Pump casing and motor are joined by this part, which also closes the motor's front and holds the shaft's locked bearing. Measured from the casing's joint face toward the motor, it meets the casing's 190 mm recess and eight M10 threads on 235 mm; a back cover with a 172 mm pilot, a collar bearing at −3 mm and two M6 threads on 158 mm; a 54 mm flinger at 21 mm; a 52 × 7 mm lip seal at 29 mm; an 80 × 21 mm bearing at 40 mm, with a cap threaded for three M6 on 94 mm; and at 75 mm the motor housing's 176 mm register and three M8 threads on 190 mm. The winding's coil ends, 156 mm across, reach forward to 73 mm. The cover pushes with 36 kN at the pressure test, the bearing with about 630 N radially, seal drips must escape without letting a 12 mm finger in, and 3,000 are needed a year.

One casting carries the bearing and centres cover, casing and motor, so there is no extra joint between them to add misalignment. Its pilots have 0.07 mm of play on diameter. I chose sand-cast iron: it is stiff, and cores can form the waist and the hollows on both sides of the bearing.

The pump flange is 14.5 mm thick and has a lug for each casing bolt, which carries 36 / 8 = 4.5 kN. Behind it the neck narrows to 136 mm. That opens 26.5 mm between flange and motor barrel, enough to withdraw an M6 × 20 bolt with its 4 mm head from the cover.

The bearing's seat is 20.85 mm deep. A standard ring may be up to 0.12 mm narrower than its full 21 mm, so every ring stands 0.03 to 0.15 mm proud and the cap nips it. In a seat 20.95 mm deep the narrowest ring would lie 0.07 mm below the iron and be loose under the cap. Over the widest rings the cap may stay just off the iron.

Drips thrown off by the flinger fall through a slot in the neck's underside, 36 mm across and 10 mm along the shaft, too narrow for the finger. A 10 mm hole drains the lowest point behind the cover.

CAD program (CadQuery, mm):

```python
"""Motor bracket. Pump flange, neck and the motor's front shield in one; its origin lies on the shaft's axis,
57 mm in front of the casing's joint face, and x points to the motor."""

import math
import cadquery as cq

WALL, CAST_DRAFT = 7, 1.5
JOINT_X = 57
RIM_D = 229
CASING_BOLTS, CASING_CIRCLE, CASING_LUG_R, LUG_BLEND = 8, 235, 12.5, 6
RECESS_D = 190
RECESS_DEPTH = 9
COVER_COLLAR_X = (JOINT_X - RECESS_DEPTH, 54)
COVER_PILOT_D = 172
BRACKET_FLOOR_X = 61
COVER_CIRCLE = 158
COVER_BOLTS = (0, 180)
COVER_THREAD = (6, 11)
WEEP_HOLE = 10  # on the same circle, at the lowest point of the drip chamber
FLINGER_X, FLINGER = 78, (26.4, 54, 3)  # stretched onto the shaft
BRACKET_FLANGE, BRACKET_BARREL_X, JOINT_SEAM = 14.5, 98, 0.9
BRACKET_NECK_R, BEARING_WALL_X, SPOT_FACE, SPOT_FACE_D, DRIP_SLOT = 68, 90, 1.5, 20, (36, 10)
BARREL_R, HOUSING_X = 94, (132, 344)
REGISTER_D = 176
SPIGOT_LONG = 6
SPIGOT_PLAY = 0.035
LUG_ANGLES, LUG_CIRCLE, LUG_R, LUG_WIDE = (30, 150, 270), 190, 103, 20
BRACKET_LUG = 14
LUG_RELIEF = 28
FRONT_BEARING, FRONT_BEARING_X = dict(bore=35, split=49.4, outside=80, wide=21), 97  # 6307-2Z/C3
FRONT_LIP_D = 52
FRONT_LIP_X = 86
BEARING_CAP_D = 106
BEARING_CAP_CIRCLE = 94
BEARING_CAP_ANGLES = (90, 210, 330)
BEARING_CAP_X = FRONT_BEARING_X + FRONT_BEARING["wide"]
BEARING_CAP_THREAD = 6
BEARING_BOSS_X = BEARING_CAP_X - 0.15  # a full 21 mm ring stands proud by this, and one 0.12 narrower by 0.03, so the cap nips every ring
CAP_SCREW_SEAT = (12, 2)
CLEARANCE = {4: 4.5, 5: 5.5, 6: 6.6, 8: 9, 10: 11}


def polar(radius, angle):
    """(y, z) of a place about the shaft."""
    return -radius * math.cos(math.radians(angle)), radius * math.sin(math.radians(angle))


def straddle(count):
    """Angles of a bolt ring that straddles the centre lines."""
    return [(k + 0.5) * 360 / count for k in range(count)]


def across(x):
    return cq.Workplane("YZ", origin=(x, 0, 0))


def outline(points):
    """A face through corners (u, v) or (u, v, corner radius)."""
    turning = sum(a[0] * b[1] - a[1] * b[0] for a, b in zip(points, points[1:] + points[:1]))
    corners = [p[:2] for p in (points if turning > 0 else points[::-1])]
    sketch = cq.Sketch().polygon(corners + corners[:1])
    for p in points:
        if len(p) > 2:
            sketch = sketch.reset().vertices(cq.selectors.NearestToPointSelector((p[0], p[1], 0))).fillet(p[2])
    return sketch.reset()


def turned(points):
    """A round part about the shaft from its corners (x, r)."""
    return cq.Workplane("XY").placeSketch(outline(points)).revolve(360, (0, 0), (1, 0))


def rods(x, places, diameter, length):
    """Round bars along the shaft, from x on."""
    return across(x).pushPoints(places).circle(diameter / 2).extrude(length)


def lugged_rim(x, inset=0):
    """Outline of the joint between casing and bracket."""
    rim, lug, blend = RIM_D / 2 - inset, CASING_LUG_R - inset, LUG_BLEND + inset
    circle, reach, pitch = CASING_CIRCLE / 2, rim + blend, 360 / CASING_BOLTS
    # angle between a lug's centre and the centres of its blends
    turn = math.degrees(math.acos((reach**2 + circle**2 - (lug + blend) ** 2) / (2 * reach * circle)))

    def blend_arc(angle, side):
        """Middle of a blend, and its end on the lug."""
        centre = cq.Vector(*polar(reach, angle + side * turn))
        lug_centre = cq.Vector(*polar(circle, angle))
        from_lug = (centre - lug_centre).normalized()
        middle = centre - (centre.normalized() + from_lug).normalized() * blend
        return middle, lug_centre + from_lug * lug

    angles = straddle(CASING_BOLTS)
    wire = across(x).moveTo(*polar(rim, angles[0] - turn))
    for a in angles:
        middle_in, lug_start = blend_arc(a, -1)
        middle_out, lug_end = blend_arc(a, 1)
        wire = (
            wire.threePointArc(middle_in, lug_start)
            .threePointArc(polar(circle + lug, a), lug_end)
            .threePointArc(middle_out, polar(rim, a + turn))
            .threePointArc(polar(rim, a + pitch / 2), polar(rim, a + pitch - turn))
        )
    return wire.close().val()


def bracket_body():
    """The bracket's outside: pump flange, neck and barrel."""
    back, mouth = JOINT_X + BRACKET_FLANGE, HOUSING_X[0]
    inset = BRACKET_FLANGE * math.tan(math.radians(CAST_DRAFT))
    flange = cq.Workplane(obj=cq.Solid.makeLoft([lugged_rim(JOINT_X), lugged_rim(back, inset)], True))
    flange = flange.faces(">X").edges().fillet(2)
    flange = flange.faces("<X").edges().chamfer(JOINT_SEAM)
    body = flange.union(
        turned([(JOINT_X, 0), (back, BARREL_R), (back, BRACKET_NECK_R, 5), (BRACKET_BARREL_X, BRACKET_NECK_R, 5),
                (BRACKET_BARREL_X, BARREL_R - 1, 4), (mouth - 6, BARREL_R - 0.4), (mouth - 6, BARREL_R), (mouth, BARREL_R), (mouth, 0)])
    )
    # the three lugs for the bolts into the motor housing
    inner = BARREL_R - 6
    lug = across(mouth).placeSketch(
        outline([(inner, -LUG_WIDE / 2 - 1), (LUG_R, -LUG_WIDE / 2, 2), (LUG_R, LUG_WIDE / 2, 2), (inner, LUG_WIDE / 2 + 1)])
    ).extrude(-BRACKET_LUG)
    for a in LUG_ANGLES:
        body = body.union(lug.rotate((0, 0, 0), (1, 0, 0), 180 - a))
    # reliefs for the bolts' heads and a ring spanner
    reliefs = rods(mouth - BRACKET_LUG, [polar(LUG_CIRCLE / 2 + 3.5, a) for a in LUG_ANGLES], LUG_RELIEF, -24)
    return body.cut(reliefs.edges(">X").fillet(2.2))


def bracket_cast_faces():
    """Corners of the drip chamber and of the room of the coil ends."""
    drip = [(BRACKET_FLOOR_X, BRACKET_NECK_R - 7), (BEARING_WALL_X, BRACKET_NECK_R - 9, 4), (BEARING_WALL_X, 35, 3), (FRONT_LIP_X, 33)]
    coils = [(BEARING_BOSS_X, BEARING_CAP_D / 2 + 1), (BRACKET_BARREL_X + WALL, BEARING_CAP_D / 2 + 2, 4), (BRACKET_BARREL_X + WALL, 79.5, 4),
             (HOUSING_X[0] + SPIGOT_LONG, 82.5)]
    return drip, coils


def drain_slot():
    """Under the flinger, too narrow for a finger"""
    return (
        cq.Workplane("XY", origin=(FLINGER_X + FLINGER[2], 0, -BRACKET_NECK_R - WALL))
        .slot2D(*DRIP_SLOT, 90)
        .extrude(3.5 * WALL)
    )


def bracket_floor_holes():
    """Place and diameter of the holes for the cover's bolts, and of the weep hole."""
    holes = [*[(angle, CLEARANCE[COVER_THREAD[0]]) for angle in COVER_BOLTS], (270, WEEP_HOLE)]
    return [(polar(COVER_CIRCLE / 2, angle), diameter) for angle, diameter in holes]


back, mouth, spigot, pilot = JOINT_X + BRACKET_FLANGE, HOUSING_X[0], REGISTER_D / 2 - SPIGOT_PLAY, RECESS_D / 2 - SPIGOT_PLAY
nose, end, seat = COVER_COLLAR_X[1], HOUSING_X[0] + SPIGOT_LONG, FRONT_BEARING["outside"] / 2
drip, coils = bracket_cast_faces()
bracket = (
    bracket_body()
    .union(turned([(nose, 0), (nose, pilot - 0.6), (nose + 0.6, pilot), (JOINT_X, pilot), (JOINT_X, 0)]))
    .union(turned([(mouth, 0), (mouth, spigot), (end - 1, spigot), (end, spigot - 0.6), (end, 0)]))
)
# the cover's register; the seats of lip seal and bearing lie between the two cast rooms
bracket = bracket.cut(
    turned([(nose, 0), (nose, COVER_PILOT_D / 2 + 1), (nose + 1, COVER_PILOT_D / 2), (BRACKET_FLOOR_X, COVER_PILOT_D / 2), *drip,
            (FRONT_LIP_X, FRONT_LIP_D / 2 + 0.4), (FRONT_LIP_X + 1, FRONT_LIP_D / 2),
            (FRONT_BEARING_X - 2, FRONT_LIP_D / 2), (FRONT_BEARING_X - 2, seat - 5), (FRONT_BEARING_X, seat - 5), (FRONT_BEARING_X, seat),
            (BEARING_BOSS_X - 1, seat), (BEARING_BOSS_X, seat + 0.5), *coils, (end, 0)])
)
bracket = bracket.cut(drain_slot())
for at, diameter in bracket_floor_holes():
    bracket = bracket.cut(rods(BRACKET_FLOOR_X, [at], diameter, back - BRACKET_FLOOR_X))
casing_bolts = [polar(CASING_CIRCLE / 2, a) for a in straddle(CASING_BOLTS)]
cap_screws = [polar(BEARING_CAP_CIRCLE / 2, a) for a in BEARING_CAP_ANGLES]
lug_bolts = [polar(LUG_CIRCLE / 2, a) for a in LUG_ANGLES]
bracket = (
    bracket.cut(rods(back - SPOT_FACE, casing_bolts, CLEARANCE[10], -BRACKET_FLANGE))
    .cut(rods(back - SPOT_FACE, casing_bolts, SPOT_FACE_D, SPOT_FACE))
    .cut(rods(FRONT_LIP_X, cap_screws, CLEARANCE[BEARING_CAP_THREAD], BEARING_CAP_X - FRONT_LIP_X))
    .cut(rods(BEARING_WALL_X, cap_screws, *CAP_SCREW_SEAT))
    .cut(rods(mouth, lug_bolts, CLEARANCE[8], -BRACKET_LUG))
)

result = bracket
```
